A micro servo folds a robotic finger by winding a 0.5 mm braided cord. This part does the winding.

- Wind 13.9 mm of cord, plus 0.5 mm for stretch, within the servo's 180°. Leave at least 2 mm of winding for trimming.
- Holding a folded finger takes 6 N of cord pull, at no more than 0.06 N m. The servo stalls at 0.18 N m.
- It turns with the servo's arm: 18 mm long, 1.5 thick, hub 7.2 across, tapering from 5.2 to 3.1 mm.
- The output is tapped M2, 4 mm deep. Its end is 0.3 mm ahead of the arm's rear face.
- The cord arrives 3.5 mm ahead of that rear face, and may go slack.
- The cord's end must be adjustable from the front.
- The servo gets warm.
- Four a year.

Travel sets the radius. At 5.75 mm to the cord's middle, 14.4 mm of cord takes 143° and leaves 3.6 mm to trim. At 0.06 N m the pull is still 10 N, against the 6 needed.

The groove's floor is 11 mm across and the rims 20 mm, deep enough to keep a slack cord. Its front flank slopes at 45° so that it prints unsupported.

A pocket in the back fits round the arm and carries the torque. One M2 x 8 screw, sunk in the front, goes 3 mm into the output.

The cord leaves the groove by a 2 mm notch and reaches the front face. A hole there, 5.8 mm off the axis, takes an M2 insert for a clamp screw, which grips the cord at any length.

I print it solid on its back, so the layers run round the groove. PETG stands the servo's warmth better than PLA.

CAD program (CadQuery, mm):

```python
"""Cord drum. The servo's arm lies along y in its back. The groove is deep enough to keep a slack cord, and its 45 degree flank prints unsupported."""

import cadquery as cq

GLUE_GAP = 0.15  # a side, between the pocket and the servo's arm
M2_CLEAR = 2.4
COMB_Y = 3
SERVO_UP = 6.8
SERVO_BOSS_H = 4
SPLINE_H = 3
ARM_L = 18
ARM_T = 1.5
ARM_HUB = 7.2
ARM_ROOT = 5.2
ARM_TIP = 3.1
SPLINE_TOP = SERVO_UP + SERVO_BOSS_H + SPLINE_H
ARM_TOP = SPLINE_TOP + 1.2
DRUM_D, DRUM_RIM, DRUM_H, DRUM_EDGE, BRIDGE_STEP = 11, 20, 11, 0.3, 0.2
DRUM_Z = ARM_TOP - ARM_T
GROOVE_W, GROOVE_FLARE, NOTCH_W = 1, 0.5, 2  # the groove's floor, the rise of its rear flank, and the cord's way to the drum's face
DRUM_SCREW_L, DRUM_SCREW_IN, DRUM_BORE = 8, 3, 4.6  # M2, in place of the arm's own screw; its length in the output, and its head's counterbore
CLAMP_AT = 5.8
CLAMP_INSERT = (3, 3)
CLAMP_HOLE_L = 4
CHEEK_Y = 20
GROOVE_Z = CHEEK_Y - COMB_Y - DRUM_Z  # 3.5, where the cord arrives; z = 0 is the arm's rear face


def arm_outline(grow=0.0):
    root, tip, end = ARM_ROOT / 2 + grow, ARM_TIP / 2 + grow, ARM_L - ARM_TIP / 2
    return (
        cq.Sketch()
        .circle(ARM_HUB / 2 + grow)
        .polygon([(root, 0), (tip, end), (-tip, end), (-root, 0), (root, 0)])
        .push([(0, end)])
        .circle(tip)
        .reset()
        .clean()
    )


def drum_seat():
    """The height at which the drum's screw bears."""
    return SPLINE_TOP - DRUM_SCREW_IN + DRUM_SCREW_L - DRUM_Z


root, outer, rear, front = DRUM_D / 2, DRUM_RIM / 2, GROOVE_Z - GROOVE_W / 2, GROOVE_Z + GROOVE_W / 2
pocket = cq.Workplane("XY").placeSketch(arm_outline(GLUE_GAP)).extrude(ARM_T)
drum = (
    cq.Workplane("XZ")
    .polyline([(0, 0), (outer, 0), (outer, rear - GROOVE_FLARE), (root, rear), (root, front), (outer, front + outer - root), (outer, DRUM_H), (0, DRUM_H)])
    .close()
    .revolve(360, (0, 0, 0), (0, 1, 0))
    .cut(pocket)
)

# two steps let the pocket's roof bridge round the screw's hole
for wide, high in ((ARM_HUB, BRIDGE_STEP), (M2_CLEAR + BRIDGE_STEP, 2 * BRIDGE_STEP)):
    drum = drum.cut(
        cq.Workplane("XY", origin=(0, 0, ARM_T)).box(wide, M2_CLEAR + BRIDGE_STEP, high, centered=(True, True, False))
    )

# the cord leaves the groove by this notch
notch = (
    cq.Workplane("XY", origin=(0, -root - outer / 2, front))
    .box(NOTCH_W, outer, DRUM_H, centered=(True, True, False))
    .edges("|Z")
    .fillet(NOTCH_W / 4)
)

result = (
    drum.cut(notch)
    .faces(">Z")
    .workplane(origin=(0, 0, DRUM_H))
    .cboreHole(M2_CLEAR, DRUM_BORE, DRUM_H - drum_seat())
    .pushPoints([(CLAMP_AT, 0)])
    .hole(CLAMP_INSERT[0], CLAMP_HOLE_L)
    .edges("<Z or >Z")
    .chamfer(DRUM_EDGE)
)
```
